Design the piece that closes the lower end of a post and takes a levelling foot. It serves a coating cabinet with six posts and two electrical racks with four posts each: 14 per machine, 168 a year.

All posts are 50 mm square steel tube, with 3 mm walls in the cabinet and 2 mm in the racks. The bought foot has an M16 screw on the post's axis. The screw's hexagon reaches 35 mm above the floor and its tip 135 mm. Post ends stand 100 mm above the floor in the cabinet and 80 mm in the racks, so the tip always ends up inside the tube.

The cabinet weighs about 1,400 kg. On an uneven floor two of its feet may carry it, which puts 1,400 x 9.81 / 2 = 6.9 kN on one. Nothing should stick out beyond the post, where people walk and doors swing.

A flat plate under the tube is enough: the foot pushes up at its middle, and the tube's walls hold it at the edges. It is laser-cut from 12 mm S235, tapped, and welded to the post.

Treat it as a strip supported by two opposite walls, 47 mm apart. The moment is 6,900 x 47 / 4 = 81,000 N mm. Beside the thread 50 - 16 = 34 mm of width remains, so the stress is 81,000 / (34 x 12² / 6) = 99 MPa. Yield is 235 MPa, and the other two walls help as well.

The M16 thread goes right through, because the screw has to rise into the tube. All 12 mm of it carry load at any height setting. The plate is 50 mm square with 5 mm corner radii, so it ends flush with the post. It is powder-coated with the frame.

CAD program (OpenSCAD, mm):

```openscad
// Foot plate.

$fn = 96;

TUBE = 50;
FOOT_PLATE = 12;
eps = 0.01;

module drill(d, a, b) {
    translate([0, 0, a - eps])
        cylinder(d = d, h = b - a + 2 * eps);
}

// A rectangle with round corners.
module pad(wide, long, radius, a, b) {
    translate([0, 0, a])
        linear_extrude(b - a)
            offset(r = radius)
                square([wide - 2 * radius, long - 2 * radius], center = true);
}

difference() {
    pad(TUBE, TUBE, 5, -FOOT_PLATE, 0);
    drill(16, -FOOT_PLATE, 0);
}
```
